Root rib of a removable tail plane on a 25 kg unmanned aircraft. It closes the plane's inner end and holds what engages with the fixed stub.

- Datum: the axis of the plane's tubular spar, 10 mm across, which passes through.
- A 4 mm locating pin sits 83 mm ahead of the spar, on the chord line.
- An electrical plug with a 14 × 7 mm body sits 67 mm ahead.
- The leading edge is 99 mm ahead. The section is symmetrical, with a 206 mm chord and at most 21 mm between the skins' inner faces.
- The front face of a cross web, which carries the control surface's hinges, is 48.5 mm behind.
- The plane carries up to 38 N. Its centre of pressure wanders about 22 mm either side of the spar, and the pin holds the twist.
- Goes on and off at every outing.
- 120 a year.

Twist is the load that sizes this rib: 38 N × 22 mm / 83 mm = 10 N at the pin. On a 4 mm pin in 4 mm plywood that is 0.6 MPa, so laser-cut plywood is ample. It also bonds well to skins, spar and pin.

The outline follows the skins' inner faces with 0.15 mm for adhesive, and ends 0.1 mm ahead of the hinge web. It is left whole apart from the three openings that the neighbours need:

- 10.1 mm for the spar, which leaves a thin glue line
- 4.05 mm for the pin, close enough to set its place
- 14.2 × 7.2 mm for the plug's body

About 4 mm of wood remains above and below both the pin and the plug, and nearly 7 mm between them. I cut all three in one pass with the outline, so their pitch doesn't depend on a drilling jig.

The part in CadQuery (millimetres):

```python
"""Tail rib A. x runs along the spar, y forward and z square to the chord; the spar's axis lies at y = -123, z = 0."""

import math
import cadquery as cq

GLUE = 0.15  # bond line between a skin and what it covers
PLY = 4  # thickness of this rib and of the hinge web
TAIL_PLUG = (14, 7, 12, 5)
FLAP_CHORD = 52
COVE_Y = 2.5  # hinge line to the web that carries the hinges
TAIL_ARCS = ((0.016, 0.016), (0.04, 0.11), (0.24, 1.2), (0.75, 5.3))
TAIL_PLAN = (230, 133, 768, 97)
TAIL_SKIN = 0.8
TAIL_SEAM = 185
TAIL_SPAR_Y = -123
TAIL_SPAR_D = 10
TAIL_PIN_Y = -40
TAIL_PIN_D = 4
TAIL_PLUG_Y = -56


def turned(v, axis, angle):
    """v turned about a unit axis through the origin, angle in radians."""
    return v * math.cos(angle) + axis.cross(v) * math.sin(angle) + axis * (axis.dot(v) * (1 - math.cos(angle)))


def half_section(arcs, plan, inset, x, steps=24):
    """The upper outline at x, inset from the outside, as (y, z) points for each arc. Each arc is a strip of a cone."""
    chord, tip, span, sweep = plan
    along = cq.Vector(span, -sweep, 0)
    shrink, along = (chord - tip) / along.Length, along.normalized()
    nose, out, strips = cq.Vector(0, 0, 0), cq.Vector(0, 0, 1).cross(along), []
    for length, radius in arcs:
        centre = nose - out * (radius * chord)
        axis = (along + out * (radius * shrink)).normalized()
        turn = length / radius * math.hypot(1, radius * shrink)
        start, points = (nose - centre, along, out), []
        for i in range(steps + 1):
            nose, along, out = (turned(v, axis, turn * i / steps) for v in start)
            nose = nose + centre
            p = nose - out * inset
            p = p + along * ((x - p.x) / along.x)
            points.append((p.y, p.z))
        strips.append(points)
    return strips


def trailing_edge(plan, x):
    chord, tip, span, sweep = plan
    return -chord + (chord - tip - sweep) * x / span


def rib_blank(arcs, plan, wall, x, rear, thickness=PLY):
    """A plate that fits inside the skins at x, back to y = rear; its middle plane is x = 0."""
    strips = half_section(arcs, plan, wall + GLUE, x + thickness / 2)
    strips[-1] = [p for p in strips[-1] if p[0] > rear - 10]
    outline = cq.Workplane("YZ").moveTo(*strips[0][0])
    for points in strips:
        outline = outline.spline(points[1:], includeCurrent=True)
    lower = [[(y, -z) for y, z in reversed(points)] for points in reversed(strips)]
    outline = outline.lineTo(*lower[0][0])
    for points in lower:
        outline = outline.spline(points[1:], includeCurrent=True)
    plate = outline.close().extrude(thickness / 2, both=True)
    return plate.cut(cq.Workplane("XY").box(40, 100, 80).translate((0, rear - 50, 0)))


x = TAIL_SEAM + PLY / 2
hinge_y = trailing_edge(TAIL_PLAN, 0) + FLAP_CHORD

spar_hole = cq.Workplane("YZ").center(TAIL_SPAR_Y, 0).circle((TAIL_SPAR_D + 0.1) / 2).extrude(PLY, both=True)
pin_hole = cq.Workplane("YZ").center(TAIL_PIN_Y, 0).circle((TAIL_PIN_D + 0.05) / 2).extrude(PLY, both=True)
plug_window = (
    cq.Workplane("YZ")
    .center(TAIL_PLUG_Y, 0)
    .rect(TAIL_PLUG[0] + 0.2, TAIL_PLUG[1] + 0.2)
    .extrude(PLY, both=True)
)

result = (
    rib_blank(TAIL_ARCS, TAIL_PLAN, TAIL_SKIN, x, hinge_y + COVE_Y + PLY + 0.1)
    .cut(spar_hole)
    .cut(pin_hole)
    .cut(plug_window)
)
```
